At the top of a rotary joint for oxygen and fuel gas, this ring turns round a fixed 38 mm shaft and holds the upper bearing, 35 × 47 × 7 mm, whose outer ring turns with it. Heights run from the joint face below: there a gas ring 58 mm across enters with a spigot 47.96 mm in diameter and 2 mm high, the bearing occupies 6 to 13 mm, and at 33 mm an upper flange offers a 48 mm socket, 2.2 mm deep. Four tie rods, whose inner sides lie 30 mm from the axis, clamp the stack with 8 kN; oxygen that leaks past the seal below must escape before it reaches the bearing, and the yearly need is 30.

Leaking oxygen can touch this ring, so I use brass, which resists ignition in it. All working surfaces are round and share one axis, so it is turned from bar and then degreased.

The outside is 58 mm, 1 mm clear of the tie rods. The bearing seat is 46.98 mm, a 0.02 mm press for the turning outer ring. Above it the bore narrows to 43 mm; this lip stands 0.2 mm above the bearing.

The lower socket is 48 mm and 3.4 mm deep, so 1.4 mm of free height remains above the neighbour's spigot. A 1.5 mm radial hole opens that space to the outside, below the bearing. A 47.96 mm spigot, 2 mm high, centres the upper flange.

At the socket the wall is 5 mm: 8,000 N / (π × (29² − 24²)) = 9.6 MPa.

CAD program (build123d, mm):

```python
"""Union top ring. Its lower joint face, from which the brief's heights run, lies at z = 629."""

from build123d import *

SLIP = 0.04
PRESS = 0.02
X = Vector(1, 0, 0)
Z = Vector(0, 0, 1)
SIDE = Plane.XZ
CUT = Mode.SUBTRACT


def seat(point, way=Z):
    return Plane(point, z_dir=way).location


UNION_R = 29
UNION_Z = 548
UNION_PITCH = 27
UNION_HEAD_Z = 662
UNION_PILOT_R = 24
UNION_TOP_Z = UNION_Z + 3 * UNION_PITCH
UPPER_BEARING = (35, 47, 7)
UPPER_BEARING_Z = 635
VENT_D, VENT_Z, VENT_ROOM = 1.5, 2.6, 3.4


def turned(profile, edge=0.5, mode=Mode.ADD):
    """Revolves (radius, z) points about z. Outside corners get a lead-in chamfer of edge; a third number gives a corner its own."""
    spots, points = [Vector(*p[:2]) for p in profile], []
    sense = sum(a.cross(b).Z for a, b in zip(spots, spots[1:] + spots[:1]))
    for given, before, here, after in zip(profile, spots[-1:] + spots, spots, spots[1:] + spots[:1]):
        a, b = before - here, after - here
        square = abs(a.dot(b)) < 1e-6 and b.cross(a).Z * sense > 0 and here.X > 0
        size = given[2] if len(given) > 2 else edge * (square and min(a.length, b.length) > 2.4 * edge)
        points += [here + a.normalized() * size, here + b.normalized() * size] if size else [here]
    revolve(SIDE * Face(Wire.make_polygon(points)), Axis.Z, mode=mode)


def bored(seats, d, depth, above=0):
    """Flat-bottomed or through holes, from above each seat down to depth below it."""
    with Locations(*[s * Pos(0, 0, (above - depth) / 2) for s in seats]):
        Cylinder(d / 2, depth + above, mode=CUT)


pilot, seat_r, lip = UNION_PILOT_R - SLIP / 2, (UPPER_BEARING[1] - PRESS) / 2, UPPER_BEARING_Z + UPPER_BEARING[2] + 0.2
with BuildPart() as part:
    turned([(UNION_PILOT_R, UNION_TOP_Z), (UNION_R, UNION_TOP_Z), (UNION_R, UNION_HEAD_Z), (pilot, UNION_HEAD_Z), (pilot, UNION_HEAD_Z + 2),
            (21.5, UNION_HEAD_Z + 2), (21.5, lip),
            (seat_r, lip), (seat_r, UNION_TOP_Z + VENT_ROOM + 1), (UNION_PILOT_R, UNION_TOP_Z + VENT_ROOM)], 0.4)
    bored([seat((UNION_R, 0, UNION_TOP_Z + VENT_Z), X)], VENT_D, 6)  # lets out what the top seal loses, below the bearing

result = part.part
```
